Needed 30,000 times a year, this part closes the top of an outdoor air pulse valve over a 1.2 mm diaphragm; five M8 bolts with 16 mm washers, on a 75 mm circle, clamp it to a flange 67 mm across with lugs of 8.2 mm radius. From the centre of its joint face, it must stop the rim of a moving plate (28 to 31 mm across) 5.9 mm up against 1,135 N, clear a 13.5 mm rivet head that rises to 6.5 mm, seat a 17 mm spring at 16 mm, and take a pilot line in a 1/8 inch taper thread (Rc 1/8, ISO 7-1) on its axis from above. At 31.5 mm out, midway between two lugs that a straight edge joins, a 4.2 mm tube with a 1.5 mm bore stands 3 mm into the joint face and must feed the chamber over the diaphragm with air at 0.86 MPa.

The roof has to be a lift stop and still let air past. It is flat at 5.9 mm, and five grooves up to 7 mm high cross it, so the plate can't shut off the chamber. Where the diaphragm bends upwards, the joint face ends in a 4 mm radius.

A pocket 18 mm across and 16 mm deep holds the spring and clears the rivet's head. It lies inside the tapered pilot boss, 28 mm high, which leaves 12 mm of metal for the pipe thread.

The tube enters a 4.5 mm pocket through a 5.5 mm countersink, which helps to find it. From there a 3 mm riser and a 2 mm duct lead to the longest groove. The duct slopes at 15 degrees, so a drill reaches it from the open underside and no outside hole needs a plug.

All but the duct lies along one pull, so the cover is die cast in A380 in a two-part die. Joint face and holes are then machined.

The model, in CadQuery:

```python
"""Cover."""

import cadquery as cq
from math import acos, asin, cos, pi, radians, sin, sqrt

DRAFT, EDGE, BLEND = 2, 0.6, 0.8  # castings: degrees, outside and inside radius
POINT = 0.3  # length of a drill's point, in diameters
BOLTS, BOLT_CIRCLE_R, FLANGE_R, LUG_R, LUG_BLEND = 5, 37.5, 33.5, 8.2, 5
FRONT_X, FRONT_Y = (BOLT_CIRCLE_R * f(radians(180 / BOLTS)) for f in (sin, cos))
FRONT = FRONT_Y + LUG_R
BOLT_HOLE = 9
FLANGE_TOP = 20.5
BOWL_R = 25
SEAT_Z = 13.5
COVER_FLANGE, COVER_LUG, COVER_RIB, CROWN_H, CROWN_R = 5.8, 7.6, 9, 9.2, 24.5
BOSS_H, BOSS_FOOT_R, BOSS_TOP_R, BOSS_EDGE = 28, 13, 10, 2
PAD_W, PAD_L, PAD_H = 23, 10.5, 12.5
PILOT_D = 9.728
PILOT_SINK = 10.4
CHAMBER_TOP_R, CHAMBER_KNEE_R, CHAMBER_KNEE_Z = 18.5, 21.8, 4.5
CLAMP_R, CLAMP_EDGE, CLAMP_RAMP = 27.5, 4, 4  # the diaphragm bends round a cast radius; the ramp of 1 in 4 lies below the joint face, in metal that is machined off, and cuts nothing here
POCKET_D, POCKET_H = 18, 16
GROOVE_W, GROOVE_H, VENT_R, GROOVE_R = 3, 7, 19, 22.5  # grooves across the lift stop; the long one holds the bleed's mouth
CLAMP_GAP = 1
LIFT = 6
DISC_T = 3.5
PLATE_H = 3.4
BLEED_Y = -31.5
PIN_POCKET_D, PIN_POCKET_L, PIN_SINK, RISER_D, RISER_L = 4.5, 3.5, 5.5, 3, 9  # the countersink finds the pin, the step keeps it in
CORING_X = 9.5
CORING_L = 9.5
CORING_W = 5.5
COVER_CORING = 5
DUCT_D, DUCT_ANGLE, DUCT_Z, DUCT_L = 2, 15, 7.3, 11
DUCT_WAY = (0, -cos(radians(DUCT_ANGLE)), sin(radians(DUCT_ANGLE)))
DUCT_END = (0, BLEED_Y, DUCT_Z)
COVER_Z = FLANGE_TOP + CLAMP_GAP
PLATE_Z = SEAT_Z + DISC_T + CLAMP_GAP
CHAMBER_H = PLATE_Z + PLATE_H + LIFT - COVER_Z  # the chamber's flat roof stops the plate


def level(edge, z):
    return all(abs(edge.positionAt(t).z - z) < 0.01 for t in (0, 0.5, 1))


def turned(*corners):
    """A solid of revolution about z through (r, z) corners; a third number rounds that corner."""
    points = [corner[:2] for corner in corners]
    section = cq.Sketch().polygon(points + points[:1])
    for r, z, radius in (corner for corner in corners if len(corner) == 3):
        section = section.reset().vertices(cq.selectors.NearestToPointSelector((r, z, 0))).fillet(radius)
    return cq.Workplane("XZ").placeSketch(section.reset()).revolve(360, (0, 0, 0), (0, 1, 0))


def drafted(outline, height, angle=DRAFT, edge=0):
    """An outline drawn out to a height, narrowing by the angle; edge rounds the far end."""
    solid = outline.extrude(height, taper=angle)
    if edge:
        solid = solid.faces(">Z" if height > 0 else "<Z").edges().fillet(edge)
    return solid


def flange_outline():
    """The flange with its lugs, blended together, and a straight front."""
    blend_r = FLANGE_R + LUG_BLEND
    reach = acos((blend_r**2 + BOLT_CIRCLE_R**2 - (LUG_R + LUG_BLEND) ** 2) / (2 * blend_r * BOLT_CIRCLE_R))
    share = LUG_R / (LUG_R + LUG_BLEND)

    def on_flange(angle):
        return (FLANGE_R * cos(angle), FLANGE_R * sin(angle))

    def on_lug(lug, angle):
        return tuple(BOLT_CIRCLE_R * f(lug) * (1 - share) + blend_r * f(angle) * share for f in (cos, sin))

    points = []
    for i in range(BOLTS):
        lug = radians(-90 + 180 / BOLTS + i * 360 / BOLTS)
        points += [on_flange(lug - reach), on_lug(lug, lug - reach), on_lug(lug, lug + reach), on_flange(lug + reach)]

    outline = cq.Workplane("XY").moveTo(-FRONT_X, -FRONT).lineTo(FRONT_X, -FRONT)
    for point in points[2:-2] + [(-FRONT_X, -FRONT)]:
        outline = outline.tangentArcPoint(point, relative=False)
    return outline.close()


def between_lugs():
    """The hollow between two lugs and their ribs, about the x axis."""
    lug_r, corner_r, inner_r = LUG_R + 0.2, 2, CROWN_R - 2
    corner_v = COVER_RIB / 2 + corner_r
    turn = asin(corner_v / (lug_r + corner_r))
    corner_u = BOLT_CIRCLE_R - (lug_r + corner_r) * cos(turn)

    def on_corner(angle):
        return (corner_u + corner_r * cos(angle), corner_v - corner_r * sin(angle))

    def on_lug(angle):
        return (BOLT_CIRCLE_R - lug_r * cos(angle), lug_r * sin(angle))

    # Along the lug's axis and sideways from it
    side = [
        (sqrt(inner_r**2 - (COVER_RIB / 2) ** 2), COVER_RIB / 2),
        on_corner(pi / 2),
        on_corner((pi / 2 + turn) / 2),
        on_corner(turn),
        on_lug((pi / 2 + turn) / 2),
        on_lug(pi / 2),
    ]
    half = pi / BOLTS
    low = [(u * cos(half) + v * sin(half), v * cos(half) - u * sin(half)) for u, v in side]
    high = [(x, -y) for x, y in low]
    return (
        cq.Workplane("XY", origin=(0, 0, COVER_LUG + 1))
        .moveTo(*low[0])
        .lineTo(*low[1])
        .threePointArc(low[2], low[3])
        .threePointArc(low[4], low[5])
        .threePointArc((BOLT_CIRCLE_R + 3, 0), high[5])
        .threePointArc(high[4], high[3])
        .threePointArc(high[2], high[1])
        .lineTo(*high[0])
        .threePointArc((inner_r, 0), low[0])
        .close()
    )


def groove(length, angle):
    slot = cq.Workplane("XY").center(length / 2, 0).slot2D(length, GROOVE_W)
    return drafted(slot, GROOVE_H, 2 * DRAFT, EDGE).rotate((0, 0, 0), (0, 0, 1), angle)


def cover_shell():
    """The cover without its holes."""
    shell = drafted(flange_outline(), COVER_LUG)
    hollow = drafted(between_lugs(), COVER_FLANGE - COVER_LUG - 1, 5, BLEND)
    for i in range(BOLTS - 1):
        shell = shell.cut(hollow.rotate((0, 0, 0), (0, 0, 1), -90 + (i + 1) * 360 / BOLTS))
    shell = shell.edges().filter(
        lambda e: level(e, COVER_LUG) or (level(e, COVER_FLANGE) and e.positionAt(0.5).Length > FLANGE_R)
    ).fillet(EDGE)

    # Crown with the pilot boss, the pad over the bleed, and the bridge between them
    shell = shell.union(
        turned((0, 1), (CROWN_R + 1, 1), (CROWN_R + 1, COVER_FLANGE), (CROWN_R, COVER_FLANGE, BLEND), (CROWN_R - EDGE, CROWN_H),
               (BOSS_FOOT_R, CROWN_H, 1.5), (BOSS_TOP_R, BOSS_H, BOSS_EDGE), (0, BOSS_H))
    )
    bridge = cq.Workplane("XY", origin=(0, -BOWL_R, COVER_FLANGE)).rect(PAD_W - 3, PAD_L)
    shell = shell.union(drafted(bridge, CROWN_H - COVER_FLANGE))
    shell = shell.edges().filter(
        lambda e: level(e, CROWN_H) and e.positionAt(0.5).Length > CROWN_R - 2
    ).fillet(BLEND)
    pad = cq.Workplane("XY", origin=(0, PAD_L / 2 - FRONT, 0)).placeSketch(
        cq.Sketch().rect(PAD_W, PAD_L).vertices().fillet(2 * EDGE).reset()
    )
    shell = shell.union(drafted(pad, PAD_H, edge=BLEND))
    shell = shell.edges().filter(
        lambda e: level(e, COVER_LUG) and abs(e.positionAt(0.5).x) < PAD_W / 2 and e.positionAt(0.5).y < -CROWN_R - 1
    ).fillet(BLEND)

    # Upper chamber with its rounded clamping edge, spring pocket and grooves
    shell = shell.cut(
        turned((0, -1), (CLAMP_R + CLAMP_RAMP, -1), (CLAMP_R, 0), (BOWL_R, 0, CLAMP_EDGE), (CHAMBER_KNEE_R, CHAMBER_KNEE_Z, 2),
               (CHAMBER_TOP_R, CHAMBER_H, 2), (POCKET_D / 2 + 0.6, CHAMBER_H, BLEND), (POCKET_D / 2, POCKET_H, 0.3), (0, POCKET_H))
    )
    shell = shell.cut(groove(GROOVE_R, -90))
    for i in range(1, BOLTS):
        shell = shell.cut(groove(VENT_R, -90 + i * 360 / BOLTS))

    # Two blind pockets in the joint face, one on each side of the bleed
    for x in (-CORING_X, CORING_X):
        slot = cq.Workplane("XY", origin=(x, BLEED_Y, 0)).slot2D(CORING_L, CORING_W)
        shell = shell.cut(drafted(slot, COVER_CORING, 2 * DRAFT, 1.5))
    return shell


cover = cover_shell()
cover = cover.cut(
    cq.Workplane("XY", origin=(0, 0, -1)).polarArray(BOLT_CIRCLE_R, 90, 360, BOLTS).circle(BOLT_HOLE / 2).extrude(BOSS_H)
)
cover = cover.faces(">Z").workplane(origin=(0, 0, BOSS_H)).cskHole(PILOT_D, PILOT_SINK, 90)
cover = cover.cut(
    turned((0, 0), (PIN_SINK / 2, 0), (PIN_POCKET_D / 2, (PIN_SINK - PIN_POCKET_D) / 2), (PIN_POCKET_D / 2, PIN_POCKET_L),
           (RISER_D / 2, PIN_POCKET_L + POINT * (PIN_POCKET_D - RISER_D)), (RISER_D / 2, RISER_L), (0, RISER_L + POINT * RISER_D))
    .translate((0, BLEED_Y, 0))
)
cover = cover.cut(
    cq.Workplane(cq.Plane(DUCT_END, (1, 0, 0), DUCT_WAY)).circle(DUCT_D / 2).extrude(-DUCT_L)
)

result = cover
```
